An optical reader on a small circuit board must keep a gap of 0.9 mm to a scale on a sliding shaft, and works only from 0.5 to 1.25 mm. Design the support that carries this board from a 12 mm thick laminate disc, which may be drilled and slotted up to 2 mm deep. Taking the shaft's axis and the disc's front face as datums, the board's back lies 15.5 mm above the axis, its two 2.2 mm holes are 20 and 39 mm ahead of the disc and 5.5 mm to opposite sides of the centre, the reader is 51 mm ahead, and everything sits in a 50 mm bore; 400 a year.

Stiffness and a true height matter here, because the reader's gap has little to spare. A folded sheet bracket would need its bend corrected, so I mill a plain block from aluminium flat bar, 16 x 45 x 6.6 mm.

Its rear 2 mm sit in a slot in the disc, which sets the height. Two M3 threads in the end face, 9 mm apart, draw it from behind onto the slot's floor, which stops the arm tilting. The end face must therefore be milled in one clamping with the underside, and square to it within 0.005 mm over its height of 6.6 mm: the reader, 53 mm from it, moves eight times as far, 0.04 mm. With the 0.3 mm that slot, board, bushes and scale stray, that makes 0.34 mm, and the gap has 0.35 mm to spare. Over the 43 mm that stand free, 10 N at the front end bends it by about 0.01 mm.

The board screws to the underside through two M2 threads that run right through. The arm ends 4 mm past the front screw. Its upper corners lie 23.5 mm from the axis, 1.5 mm inside the bore.

The model, in CadQuery:

```python
"""Board arm.

The origin is the middle of the front end's lower edge, 43 mm ahead of the disc's front face and 15.5 mm above
the shaft's axis; +y runs back to the disc, +z up. Names in _Y, and the second numbers in BOARD_SCREWS, are
stations along the shaft, on which the disc's front face is at REAR_CARRIER_Y.
"""

from math import radians, tan
import cadquery as cq

SIDES = (-1, 1)
PITCH = {3: 0.5}
DRILL_POINT = 140

REAR_CARRIER_Y = 111
SHAFT_FLATS = 20  # across the shaft's two flats; the scale lies on the upper one
SCALE_T = 2
BOARD_T = 1.6
READER_H, READER_GAP = 1, 0.9  # the optical reader works from 0.5 to 1.25; slot, board, bushes and scale stray 0.3, and the arm's end face adds 0.04
BOARD_Z = SHAFT_FLATS / 2 + SCALE_T + READER_GAP + READER_H
BOARD_SCREWS = [(-5.5, 72), (5.5, 91)]
ARM_Y, ARM_W, ARM_H, ARM_SLOT = 68, 16, 6.6, 2
ARM_L, ARM_Z = REAR_CARRIER_Y + ARM_SLOT - ARM_Y, BOARD_Z + BOARD_T
ARM_SCREWS = [(s * 4.5, ARM_Z + ARM_H / 2) for s in SIDES]


def tapped(m, length):
    """A blind tapped hole to cut, its mouth at the origin and its tip towards -y."""
    d, depth = m - PITCH[m], length + 2 * PITCH[m]
    tip = depth + d / 2 / tan(radians(DRILL_POINT / 2))
    return (
        cq.Workplane("XY")
        .polyline([(0, 0), (m / 2, 0), (m / 2, -length), (d / 2, -length), (d / 2, -depth), (0, -tip)])
        .close()
        .revolve(360, (0, 0, 0), (0, 1, 0))
    )


piece = (
    cq.Workplane("XY")
    .box(ARM_W, ARM_L, ARM_H, centered=(True, False, False))
    .faces(">Z")
    .workplane(origin=(0, 0, 0))
    .pushPoints([(x, y - ARM_Y) for x, y in BOARD_SCREWS])
    .hole(2)
)
for x, z in ARM_SCREWS:
    piece = piece.cut(tapped(3, 7).translate((x, ARM_L, z - ARM_Z)))

result = piece
```
